A box on a robot's elbow lets a 74 mm hose slide out and pulls it back with a coil spring. Design its lower half. Datum: centre of its underside; y along the hose, z up, in mm.
- Hose guides at both ends, on an axis at z 69: 96 spigot, four M4 on a 111 circle. One seats on an outward face at y 293, the other on an inward face at y −290.
- The spring presses the front guide outward with up to 305 N.
- A spring seat slides with its front face from y 241 to −59, its feet at z 3.3. They are 12 long and run from x 38 to 62 on each side; between x ±34 the seat is open up to z 14. It is 124 wide up to z 26 and 133 wide above z 32. Two M6 stop screws stand at (±50, −64).
- Below: M8 screws at (±22, 35), (±10, 83) and (±52, 262). They go in from above, and their 8 mm high heads stay inside.
- Lid: a U, 140 wide inside, the underside of its top at z 136, held by six M3 screws at z 20, three a side at y 0 and ±210.
- The spring and its seat go in from above; the hose is threaded through the guides.
- 1,500 a year.

The spring and its seat load from above, so the sides are only 30 mm high: enough for the lid's M3 threads, and low enough to pass under the wide part of the spring seat. The ends rise to 136 mm, because they carry the guides.

It is one 3 mm sheet of S355, laser-cut and bent four times with a 3 mm inside radius. The low sides are bent first, then the ends. The sides stop short of the corners, which leaves room for the end bends.

The front end decides the steel. The spring's 305 N at z 69 bends the 120 mm wide fold with about 21 N m; on 3 mm that is some 115 MPa, a third of the yield strength.

Each end has a 97 mm hole for the guide's spigot. The ends are 138 mm wide, so the lid slips over them with 1 mm a side. M3 threads are cut straight into the sides.

The part in CadQuery (millimetres):

```python
"""Retractor tray."""

import cadquery as cq


def both_sides(half):
    return half + [(-x, y) for x, y in reversed(half)]


CLEAR = {3: 3.4, 4: 4.5, 5: 5.5, 6: 6.6, 8: 9, 10: 11, 12: 13.5, 16: 17.5}  # ISO 273, medium
HEAD = {3: 5.5, 4: 7, 5: 8.5, 6: 10, 8: 13, 10: 16, 12: 18, 16: 24}  # ISO 4762

BRACKET_SCREWS = both_sides([(22, -24), (10, 24)])
SHEET, SHEET_BEND = 3, 3
TRAY_AHEAD = 59
TRAY_WIDE = 140
TRAY_LONG = 586
TRAY_HIGH = 136
TRAY_END = both_sides([(60, 0), (60, 22), (69, 26), (69, 127), (67, TRAY_HIGH - SHEET - SHEET_BEND)])
LID_SCREWS = [(y, 20) for y in (-210, 0, 210)]
HOSE_UP = 69
GUIDE_SPIGOT = 96
GUIDE_NOSE = 10
RING_WIDE = 42
HOSE_STROKE = 300
SLIDER_AT = TRAY_LONG / 2 - GUIDE_NOSE - RING_WIDE
STOP_SCREWS = [(x, SLIDER_AT - HOSE_STROKE - HEAD[6] / 2) for x in (50, -50)]
OUTRIGGER_Y = 262
OUTRIGGER_SCREWS = [(52, 0), (-52, 0)]


def channel(plane, wide, high, length):
    """A floor with a flange bent up along both sides."""
    half, bend = wide / 2, SHEET + SHEET_BEND
    return (
        cq.Workplane(plane)
        .moveTo(-half, high)
        .lineTo(-half, bend)
        .tangentArcPoint((bend - half, 0), relative=False)
        .lineTo(half - bend, 0)
        .tangentArcPoint((half, bend), relative=False)
        .lineTo(half, high)
        .lineTo(half - SHEET, high)
        .lineTo(half - SHEET, bend)
        .tangentArcPoint((half - bend, SHEET), relative=False)
        .lineTo(bend - half, SHEET)
        .tangentArcPoint((SHEET - half, bend), relative=False)
        .lineTo(SHEET - half, high)
        .close()
        .extrude(length / 2, both=True)
    )


# Floor and flanges
tray = channel("XZ", TRAY_WIDE, SHEET + SHEET_BEND + 24, 480)
tray = tray.union(channel("YZ", TRAY_LONG, SHEET + SHEET_BEND + 22, 120))
for y in (TRAY_LONG / 2, SHEET - TRAY_LONG / 2):
    wall = cq.Workplane("XZ", origin=(0, y, SHEET + SHEET_BEND)).polyline(TRAY_END).close().extrude(SHEET)
    tray = tray.union(wall)

# Screw holes in the floor
floor_screws = [(x, y + TRAY_AHEAD) for x, y in BRACKET_SCREWS] + [(x, y + OUTRIGGER_Y) for x, y in OUTRIGGER_SCREWS]
tray = tray.cut(cq.Workplane("XY").pushPoints(floor_screws).circle(CLEAR[8] / 2).extrude(SHEET))
tray = tray.cut(cq.Workplane("XY").pushPoints(STOP_SCREWS).circle(CLEAR[6] / 2).extrude(SHEET))

# Hose guides, through both end walls
guides = cq.Workplane("XZ", origin=(0, 0, HOSE_UP))
tray = tray.cut(guides.circle((GUIDE_SPIGOT + 1) / 2).extrude(TRAY_LONG, both=True))
guide_screws = cq.Workplane("XZ", origin=(0, 0, HOSE_UP)).polarArray(111 / 2, 45, 360, 4)
tray = tray.cut(guide_screws.circle(CLEAR[4] / 2).extrude(TRAY_LONG, both=True))

# M3 lid screws, through both side flanges
tray = tray.cut(cq.Workplane("YZ").pushPoints(LID_SCREWS).circle(3 / 2).extrude(TRAY_WIDE, both=True))

result = tray
```
